Each of the four folding arms of a crop spraying drone needs a fixed root between the frame and the fold fitting. Measured outward along the arm from the inner of two M5 cross bolts, the second bolt is at 31 mm, and both run in bonded 10 mm tubes; clamps 54 mm apart, which reach out to 44 mm on one side and 55 mm on the other, and plates 42 mm apart hold the root, and the fitting's 37 mm bore, its mouth bevelled 1.2 mm deep, runs from 174 to 206.5 mm, with M3 screws at 183 and 195 mm, 25° above and below level on both sides. A propeller at 543 mm lifts with up to 175 N, a 14 mm loom slides in the root from 117 mm outward, while its 8 mm hose and three thinner leads pass the tubes singly, and the 1,200 needed a year must stay stiff in sun, rain and spray.

The root has to be hollow, stiff when wet and made 1,200 times a year, so I mould it in PPS with 40 % glass. Nylon would soften as it takes up water.

A 54 x 42 mm box fills the clamps, then tapers to a 40 mm round and a 36.7 mm spigot, which leaves 0.15 mm all round for glue. The outer tube carries 175 x 543 / 31 = 3.1 kN. The flanks are 4.1 and 4.4 mm thick at the tubes, which keeps the bearing pressure at 35 MPa; top and bottom are about 3 mm.

At the spigot's shoulder the bending stress is 24 MPa before any notch effect. A 1.2 mm fillet eases the corner and fits the bore's bevel.

The inside narrows outward, so one core pulls out at the frame end. The mould parts on the upright middle plane, with 1° of draft on top and bottom. The cross holes and eight 3.1 mm screw holes are drilled afterwards.

The model, in build123d:

```python
"""Arm stub. x runs outward along the arm, with the inner cross bolt at x = -47; z is upright."""

import math
from build123d import *

CORNERS = ((1, 1), (-1, 1), (-1, -1), (1, -1))  # the four pairs of signs
FRAME_GAP = 42
ALONG_X = Rot(0, 90, 0)  # lays a turned piece along +x


def sin(degrees):
    return math.sin(math.radians(degrees))


def cos(degrees):
    return math.cos(math.radians(degrees))


def tan(degrees):
    return math.tan(math.radians(degrees))


def facing(at, way):
    """A place whose z points the given way."""
    return Plane(at, z_dir=way).location


def outline(corners):
    """A face from corners (x, y) or (x, y, radius)."""
    with BuildSketch() as sketch:
        with BuildLine():
            Polyline(*[c[:2] for c in corners], close=True)
        make_face()
        for x, y, radius in (c for c in corners if len(c) > 2):
            fillet(sketch.vertices().sort_by_distance((x, y, 0))[0], radius)
    face = sketch.sketch.face()
    return face if face.normal_at().Z > 0 else -face


def turned(outside, inside=()):
    """A body of revolution about z. Both profiles are (diameter, z), from the bottom up."""
    inside = inside or [(0, outside[0][1]), (0, outside[-1][1])]
    points = [(d / 2, z) for d, z in [*outside, *inside[::-1]]]
    with BuildPart() as body:
        with BuildSketch(Plane.XZ):
            with BuildLine():
                Polyline(*[p for p, q in zip(points, points[1:] + points[:1]) if p != q], close=True)
            make_face()
        revolve(axis=Axis.Z)
    return body.part


def drill_point(d):
    return d / 2 / tan(59)


def hole(at, way, d, depth, point=False):
    """Cuts a plain hole into the piece being built, from a point on its face."""
    add(facing(at, way) * turned([(d, 0), (d, depth), *([(0, depth + drill_point(d))] if point else [])]), mode=Mode.SUBTRACT)


STUB_W, STUB_R, STUB_WALL, STUB_DRAFT = 54, 8, 3, 1
STUB_START, STUB_TAPER_FROM, STUB_TAPER_TO, STUB_END = -56, 8, 127, 159
TUBE_D = 40
SPIGOT_D = 36.7
SPIGOT_FILLET = 1.2
CROSS_BOLTS = (-47, -16)
CRUSH_HOLE = 10.1
STUB_FLANK = 4.3
SOCKET_SCREWS, SOCKET_SCREW_HOLE, RADIAL_ANGLE = (136, 148), 3.1, 25  # tapped in the socket, they pin the bonded spigot through its wall
RADIALS = [(i * sin(RADIAL_ANGLE), j * cos(RADIAL_ANGLE)) for i, j in CORNERS]  # the ways of the screws round a fitting: upward, sideways
SPIGOT_PROFILE = [(SPIGOT_D, STUB_TAPER_TO), (SPIGOT_D, STUB_END - 0.8), (SPIGOT_D - 1.6, STUB_END)]


def stub_section(x, width, height, radius, draft=0):
    """A rounded box section whose top and bottom fall from the mould's parting."""
    y, z, drop = width / 2, height / 2, width / 2 * tan(draft)
    ridge = lambda side: [(0, side * z)] if draft else []
    return Plane.YZ.offset(x) * outline([(y, drop - z, radius), (y, z - drop, radius), *ridge(1), (-y, z - drop, radius), (-y, drop - z, radius), *ridge(-1)])


def stub_skin():
    root = (STUB_W, FRAME_GAP, STUB_R, STUB_DRAFT)
    with BuildPart() as skin:
        loft([stub_section(STUB_START, *root), stub_section(STUB_TAPER_FROM, *root), stub_section(STUB_TAPER_TO, TUBE_D, TUBE_D, 19.2, STUB_DRAFT)], ruled=True)
        add(ALONG_X * turned(SPIGOT_PROFILE))
        fillet(skin.edges().filter_by(lambda e: e.is_closed and abs(e.center().X - STUB_TAPER_TO) < 0.01), SPIGOT_FILLET)
    return skin.part


def stub_core():
    """The room inside; it narrows outward, so that the mould's core can be drawn."""
    wall, flank = 2 * STUB_WALL, 2 * STUB_FLANK
    with BuildPart() as core:
        loft([stub_section(STUB_START, STUB_W - flank + 0.6, FRAME_GAP - wall + 0.4, 5), stub_section(STUB_TAPER_FROM, STUB_W - flank - 0.7, FRAME_GAP - wall - 0.9, 5),
              stub_section(STUB_TAPER_TO - 12, 35, 33, 15), stub_section(STUB_TAPER_TO, 30, 30, 14.7), stub_section(STUB_END, 29.3, 29.3, 14.4)], ruled=True)
    return core.part


def radial_holes(d, outside, places, along_x=False):
    """Cuts the holes for a fitting's screws through the wall of the piece being built."""
    for along in places:
        for up, side in RADIALS:
            centre, way = (Vector(along, 0, 0), Vector(0, side, up)) if along_x else (Vector(0, 0, along), Vector(up, side, 0))
            hole(centre + way * outside / 2, -way, d, outside / 4)


with BuildPart() as stub:
    add(stub_skin())
    add(stub_core(), mode=Mode.SUBTRACT)
    for x in CROSS_BOLTS:
        hole((x, -STUB_W / 2, 0), (0, 1, 0), CRUSH_HOLE, STUB_W)
    radial_holes(SOCKET_SCREW_HOLE, SPIGOT_D, SOCKET_SCREWS, along_x=True)

result = stub.part
```
